Design the small half of a compound gear in a servo. Heights are from the underside of its larger half, an aluminium wheel 0.9 mm thick with a reamed 2.5 mm bore, which has to be fixed to it.

- Both turn, greased, on a hardened 1.5 mm pin at up to 3,120 rpm. At stall they pass on 13 mN m, either way.
- It drives a brass wheel of 35 teeth, module 0.3, 20°, profile shift −0.5, at 6.6 mm centres, with its face from 1.2 to 2.8 mm. The ratio should be near 3.9:1.
- Another gear on the same pin starts at 3.05 mm.
- The gear is put in before its pin. A round nest in the housing, 2.6 mm across, 0.5 deep, with its mouth at −0.1, is there to centre it meanwhile.

Fixing the wheel may close the bore by up to 0.02 mm. Yearly need: 200,000.

Nine teeth give 35/9 = 3.89:1 and fit the 6.6 mm centres. They are shifted by +0.5 against undercut. The root diameter is then 2.25 mm, which leaves about 0.36 mm of wall round the pin.

At stall the teeth carry 13 mN m / 1.35 mm = 9.6 N. Brass takes that, and I turn and hob it from 4 mm rod.

A spigot of 2.52 mm is pressed into the wheel's 2.5 mm bore. As the bore is wider than the tooth root, the hob runs on through the spigot and leaves serrations, which grip the aluminium.

The spigot is 1.25 mm long, so it stands 0.35 mm out of the wheel. That end drops 0.25 mm into the nest and centres the gear until the pin arrives.

The bore is 1.54 mm: after closing by 0.02 it still has 0.02 mm for grease. The teeth are 2.1 mm long and end at 3.0 mm, just short of the next gear.

CAD program (CadQuery, mm):

```python
"""First pinion, drawn upside down: z = 0 is the wheel's upper face, 0.9 above the brief's datum, and +z points down in the servo."""

from math import acos, cos, pi, radians, sin, tan
import cadquery as cq

MODULE = {1: 0.3, 2: 0.3, 3: 0.3, 4: 0.4}  # by stage, from the motor; 0.3 is the finest hob
PINION_TEETH = {1: 8, 2: 9, 3: 9, 4: 13}
WHEEL_FACE = {1: 0.9, 2: 1.6, 3: 2.4, 4: 2.8}
WHEEL_Z = {1: 16.35, 2: 17.55, 3: 22.7, 4: 19.6}  # undersides
WHEEL_BORE = {1: 2.5, 2: 2.5, 3: 3}  # reamed
PRESSURE_ANGLE, SHIFT = 20, 0.5  # pinions are shifted out, wheels in
BACKLASH = {1: 0.02, 2: 0.02, 3: 0.01, 4: 0.01}  # off each gear's teeth; with the play on the pins, 1.1 deg at the output
TOPPING = 0.15  # modules off the pinions' tips, which keeps their land
PRESS = 0.02
BREAK = 0.1
GEAR_GAP = 0.3
HAT_WEB = 1.7
HAT_H = WHEEL_Z[3] - GEAR_GAP - WHEEL_Z[2]
STACK_TOP = 25.2  # upper ends of the second and third gear
PILOT_H = 0.35  # the first pinion's spigot stands out of its wheel, and centres the gear in the deck until its pin is in
PINION_D = {n: MODULE[n] * (PINION_TEETH[n] + 2 + 2 * (SHIFT - TOPPING)) for n in MODULE}
PINION_L = {1: 1.6, 2: 2.1, 3: STACK_TOP - WHEEL_Z[2] - HAT_H, 4: 3.3}  # toothed lengths
SPIGOT_L = {2: WHEEL_FACE[1] + PILOT_H, 3: HAT_WEB, 4: STACK_TOP - WHEEL_Z[3]}
PIN_BORE = {2: 1.54, 3: 1.53, 4: 1.53}  # sized with a round broach


def turned(profile):
    """A solid of revolution about z through (diameter, z) points."""
    points = [(d / 2, z) for d, z in profile]
    return cq.Workplane("XZ").polyline(points).close().revolve(360, (0, 0, 0), (0, 1, 0))


def tooth_gaps(stage, count, shift, tip_d, z0, z1):
    """The involute gaps that a hob cuts between z0 and z1; a tooth stands on +x."""
    module, alpha = MODULE[stage], radians(PRESSURE_ANGLE)
    pitch_r = module * count / 2
    base_r, root_r, tip_r = pitch_r * cos(alpha), pitch_r - (1.25 - shift) * module, tip_d / 2
    tooth = module * (pi / 2 + 2 * shift * tan(alpha)) - BACKLASH[stage]
    involute = lambda a: tan(a) - a
    half_gap = lambda r: pi / count - tooth / (2 * pitch_r) - involute(alpha) + involute(acos(min(base_r / r, 1)))
    flank = lambda r, side: (r * cos(half_gap(r)), side * r * sin(half_gap(r)))
    foot_r, clear_r = max(base_r, root_r + 0.35 * module), tip_r + module / 20
    radii = [foot_r + (clear_r - foot_r) * (k / 4) ** 1.5 for k in range(5)]
    foot_x, foot_y = flank(foot_r, 1)
    rounded_root = [(foot_x - (foot_x - root_r) * cos(radians(a)) ** 0.8, foot_y * sin(radians(a))) for a in (-60, -30, 0, 30, 60)]
    gap = (
        cq.Workplane("XY")
        .workplane(offset=z0)
        .moveTo(tip_r + module, 0)
        .lineTo(*flank(clear_r, -1))
        .spline([flank(r, -1) for r in radii[-2::-1]], includeCurrent=True)
        .spline([*rounded_root, flank(foot_r, 1)], includeCurrent=True)
        .spline([flank(r, 1) for r in radii[1:]], includeCurrent=True)
        .close()
        .extrude(z1 - z0)
    )
    return [gap.rotate((0, 0, 0), (0, 0, 1), (k + 0.5) * 360 / count) for k in range(count)]


def pinion_profile(stage):
    """Outside of a pinion's blank as (diameter, z): the teeth lie below z = 0, the spigot above."""
    tip, low = PINION_D[stage], -PINION_L[stage]
    free_end = [(tip - 2 * BREAK, low), (tip, low + BREAK)]
    if stage not in SPIGOT_L:
        return [*free_end, (tip, -BREAK), (tip - 2 * BREAK, 0)]
    spigot, end = WHEEL_BORE[stage - 1] + PRESS, SPIGOT_L[stage]
    return [*free_end, (tip, 0), (spigot, 0), (spigot, end - BREAK), (spigot - BREAK, end)]


def pinion_hobbed_to(stage):
    """Where the teeth end: they run on as serrations through a spigot that is larger than their root."""
    root = MODULE[stage] * (PINION_TEETH[stage] - 2.5 + 2 * SHIFT)
    return SPIGOT_L[stage] if stage in SPIGOT_L and WHEEL_BORE[stage - 1] > root else 0


stage = 2
bore = PIN_BORE[2]

outside = pinion_profile(stage)
low, end = outside[0][1], outside[-1][1]
gear = turned([(bore, low + BREAK), (bore + 2 * BREAK, low), *outside, (bore + 2 * BREAK, end), (bore, end - BREAK)])
for gap in tooth_gaps(stage, PINION_TEETH[stage], SHIFT, PINION_D[stage], low, pinion_hobbed_to(stage)):
    gear = gear.cut(gap)

result = gear
```
